- Joins a sliding reader pole to its rail and ball screw. It lifts 15 kg; the drive can push 1,500 N.
- Datum: pole axis, at the carriage's underside; x sideways, y rearward, mm.
- Pole: 65 diameter. Two half-round clamps, 90 outside and 32 high, hold it from behind with M5 screws at x ±38.5, heights 16 and 54.
- Rail runner: face at y -55, M5 threads at x ±16, heights 17 and 53.
- Ball nut: axis (60, -35), body 28 x 30 long, pointing up from a 48 mm flange with four 5.5 holes on a 38 circle. The screw is 16. At the upper end of travel the carriage's top face meets a fixed buffer ring round the screw, 28 outside, 18 bore.
- A cable bracket below takes M5 screws at (±28, -45).
- Proximity switches at x -38 end 2 in front of the runner's face and must sense the carriage.
- Frame sides: x ±99.
- Everything is fitted from behind. 150 a year.

Pole, rail and screw must stay parallel, so one milled 6061 block holds all three. It is 129 mm wide, 54 mm deep and 70 mm high, the height of two clamps with a 6 mm gap.

A half-round seat takes the pole. The block ends 1 mm short of the pole's axis, so the clamps grip before the faces meet. The runner's screws start inside this seat, sunk to leave 15 mm under their heads. They are reachable from behind until the pole covers them.

The nut's body goes up into a 28.5 mm bore, 32 mm deep, with an 18 mm hole above for the screw. The block runs to x 84, the edge of the nut's flange. On the other side it reaches x -45, across most of the switches' width.

The model, in CadQuery:

```python
"""Mast carriage."""

import cadquery as cq

PITCH = {3: 0.5, 4: 0.7, 5: 0.8, 6: 1, 8: 1.25}  # ISO 261 coarse
CORE = {3: 2.5, 4: 3.3, 5: 4.2, 6: 5, 8: 6.8}
CLEAR = {3: 3.4, 4: 4.5, 5: 5.5, 6: 6.6, 8: 9}  # ISO 273 medium
LEAD_IN = 0.5

COLLAR_D = 90
COLLAR_H = 70
BAND_H = 32
COLLAR_SPLIT = 1
COLLAR_BOLT = 38.5
BAND_Z = (COLLAR_H - BAND_H) / 2
SPINE_T = 4
SPINE_FRONT = -104
WEB_Y = SPINE_FRONT + SPINE_T
POLE_D = 65
POLE_Y = -15
LIFT_BUFFER = (18, 28, 10)
RUNNER_H = 30
RUNNER_BOLTS = (32, 36)
SCREW_AT = (60, -50)
NUT_D, NUT_L, NUT_FLANGE, NUT_BOLTS = 28, 40, (48, 40, 10), 38
CARRIAGE_FRONT, CARRIAGE_END = WEB_Y + RUNNER_H - POLE_Y, 84
HANGER_BOLTS = [(-28, -45), (28, -45)]


def tapped(places, d, depth, above=2):
    """The room that blind threads take: under the thread the drill goes three pitches further."""
    core, drilled = CORE[d], depth + 3 * PITCH[d]
    room = (
        cq.Workplane("XZ")
        .polyline([
            (0, -above),
            (d / 2, -above),
            (d / 2, depth),
            (core / 2, depth),
            (core / 2, drilled),
            (0, drilled + 0.3 * core),
        ])
        .close()
        .revolve(360, (0, 0, 0), (0, 1, 0))
        .val()
    )
    return places.eachpoint(lambda loc: room.moved(loc), useLocalCoordinates=True)


NUT_AT, NUT_SEAT, NUT_DEEP = (SCREW_AT[0], SCREW_AT[1] - POLE_Y), NUT_D + 0.5, NUT_L - NUT_FLANGE[2] + 2
RUNNER_SEAT = CARRIAGE_FRONT + 15

# The pole's axis is its origin.
carriage = (
    cq.Workplane("XY", origin=(-COLLAR_D / 2, CARRIAGE_FRONT, 0))
    .box(COLLAR_D / 2 + CARRIAGE_END, -COLLAR_SPLIT - CARRIAGE_FRONT, COLLAR_H, centered=False)
    .edges("|Z")
    .fillet(2)
    .cut(cq.Workplane("XY").circle(POLE_D / 2).extrude(COLLAR_H))
)

nut = cq.Workplane("XY", origin=(*NUT_AT, 0))
carriage = (
    carriage.cut(nut.circle(LIFT_BUFFER[0] / 2).extrude(COLLAR_H))
    .cut(nut.circle(NUT_SEAT / 2).extrude(NUT_DEEP))
    .faces("<Z")
    .edges("%CIRCLE")
    .edges(cq.selectors.RadiusNthSelector(1))
    .chamfer(LEAD_IN)
)

runner = cq.Workplane("XZ", origin=(0, -20, COLLAR_H / 2)).rarray(*RUNNER_BOLTS, 2, 2)
band = cq.Workplane("XZ", origin=(0, -COLLAR_SPLIT, COLLAR_H / 2)).rarray(2 * COLLAR_BOLT, 2 * BAND_Z, 2, 2)
carriage = (
    carriage.cut(runner.circle(CLEAR[5] / 2).extrude(-20 - CARRIAGE_FRONT))
    .cut(runner.circle(10 / 2).extrude(-20 - RUNNER_SEAT))
    .cut(tapped(nut.polarArray(NUT_BOLTS / 2, 45, 360, 4), 5, 12))
    .cut(tapped(cq.Workplane("XY").pushPoints(HANGER_BOLTS), 5, 12))
    .cut(tapped(band, 5, 13))
)

result = carriage
```
